- Skin of the left engine door of a mower; 200 a year, painted, outdoors.
- In mm: x from the centreline, y rearward, z up.
- Body outline: top z 1118, side x 348, shoulder radius 160. The roof's edge is at x 90.
- Seams of 3 mm. The front hoop ends at y 507. The rear hoop's front edge leans back 14 degrees and passes through (1137, 629).
- A sill's edge, 5 thick, is at x 346, z 597 to 602. The rear hoop's foot and bolts stand in the lower rear corner.
- Hinges on top at y 690 and 1130, M6 screws at x 113.5, 18 either side.
- Pocket pull, 80 × 42, at (818, 678); 19 mm lock at (818, 622).
- Passes half the air of a fan in a 430 mm shroud, through flat mesh glued inside.
- A separate rail takes the strut's thrust.

The door is one sheet of 2 mm DC01, laser-cut and rolled over the shoulder. It forms both top and side, so there is no seam on the shoulder.

It starts at x 93 and y 510, 3 mm from roof and hoop. The rear edge leans with the rear hoop. The bottom ends at z 597 and closes against the sill's edge. The lower rear corner is cut away round the hoop's foot.

Half the shroud's area is 0.073 m². Four slanted vents give 0.098 m² before the mesh takes its share. They stop at z 946, just below the start of the shoulder at 958, so the mesh stays flat. Their corners have a radius of 14.

The pull's opening has corners of 5, and the lock's hole is 19.2 mm. Both sit low in the strip under the vents, near the sill, behind which the lock's tongue reaches down.

The model, in OpenSCAD:

```openscad
// Left door.

$fn = 96;
eps = 0.01;

CLEAR = 6.6;  // M6
BULKHEAD_Y = 439;
BULKHEAD_T = 8;
BAY_REAR = BULKHEAD_Y + BULKHEAD_T;
BODY_X = 348;
BODY_TOP = 1118;
SHOULDER_R = 160;
SKIN_T = 2;
HOOP_W = 60;
REAR_FOOT = [1158, 590];
REAR_LEAN = 14;
FOOT_BOLT = 60;
SEAM_GAP = 3;
ROOF_X = 90;
DOOR_Z = 597;
DOOR_HINGE_Y = [690, 1130];
DOOR_HINGE_X = ROOF_X + SEAM_GAP / 2;
DOOR_VENTS = [
    [[562, 946], [724, 946], [638, 674], [564, 640]],
    [[770, 946], [890, 946], [826, 728], [694, 692]],
    [[928, 946], [1136, 946], [1113, 858], [906, 858]],
    [[894, 816], [1102, 816], [1080, 728], [872, 728]]
];
DOOR_PULL = [818, 678];
DOOR_LOCK = [818, 622];
HINGE_SCREWS = [[22, -18], [22, 18]];  // from the hinge's pin: across, along

front = BAY_REAR + HOOP_W + SEAM_GAP;
seam = -HOOP_W / 2 - SEAM_GAP;

function xy(p) = [p[0], p[1]];
function unit(v) = v / norm(v);
function bearing(v) = atan2(v[1], v[0]);

// The points of a corner at p, between its neighbours a and b, rounded to r.
function corner(a, p, b, r) =
    r == 0 ? [p] :
    let (
        u = unit(a - p),
        v = unit(b - p),
        half = acos(u * v) / 2,
        centre = p + unit(u + v) * r / sin(half),
        start = bearing(p + u * r / tan(half) - centre),
        end = bearing(p + v * r / tan(half) - centre),
        sweep = (end - start + 540) % 360 - 180,
        n = ceil($fn * abs(sweep) / 360)
    )
    [for (i = [0 : n]) let (t = start + sweep * i / n) centre + r * [cos(t), sin(t)]];

// A polygon. A point is [u, v], or [u, v, corner radius].
module outline(points, radius = 0) {
    n = len(points);
    polygon([
        for (k = [0 : n - 1])
            each corner(
                xy(points[(k + n - 1) % n]), xy(points[k]), xy(points[(k + 1) % n]),
                len(points[k]) > 2 ? points[k][2] : radius
            )
    ]);
}

// Product y and z of a point given in the rear hoop's frame, with an optional corner radius.
function on_rear_hoop(y, z, r = 0) = [
    REAR_FOOT[0] + y * cos(REAR_LEAN) + z * sin(REAR_LEAN),
    REAR_FOOT[1] - y * sin(REAR_LEAN) + z * cos(REAR_LEAN),
    r
];

// The bent skin's section, in x and z.
module shoulder() {
    inner = ROOF_X + SEAM_GAP;
    outline([
        [inner, BODY_TOP],
        [BODY_X, BODY_TOP, SHOULDER_R],
        [BODY_X, DOOR_Z],
        [BODY_X - SKIN_T, DOOR_Z],
        [BODY_X - SKIN_T, BODY_TOP - SKIN_T, SHOULDER_R - SKIN_T],
        [inner, BODY_TOP - SKIN_T]
    ], $fn = 360);
}

// The door seen from the side, in y and z.
module side() {
    difference() {
        outline([
            [front, DOOR_Z - 1],
            [1052, DOOR_Z - 1],
            on_rear_hoop(-FOOT_BOLT - 28, 32, 10),
            on_rear_hoop(seam, 32, 5),
            on_rear_hoop(seam, 560),
            [front, BODY_TOP + 20]
        ]);
        for (vent = DOOR_VENTS)
            outline(vent, 14);
        translate(DOOR_PULL)
            offset(r = 5)
                square([80 - 2 * 5, 42 - 2 * 5], center = true);
        translate(DOOR_LOCK)
            circle(d = 19.2);
    }
}

difference() {
    intersection() {
        translate([0, 1300, 0])
            rotate([90, 0, 0])
                linear_extrude(1300)
                    shoulder();
        rotate([90, 0, 90])
            linear_extrude(BODY_X + 1)
                side();
    }
    for (y = DOOR_HINGE_Y, screw = HINGE_SCREWS)
        translate([DOOR_HINGE_X + screw[0], y + screw[1], BODY_TOP - SKIN_T - 1])
            cylinder(d = CLEAR, h = SKIN_T + 1 + eps);
}
```
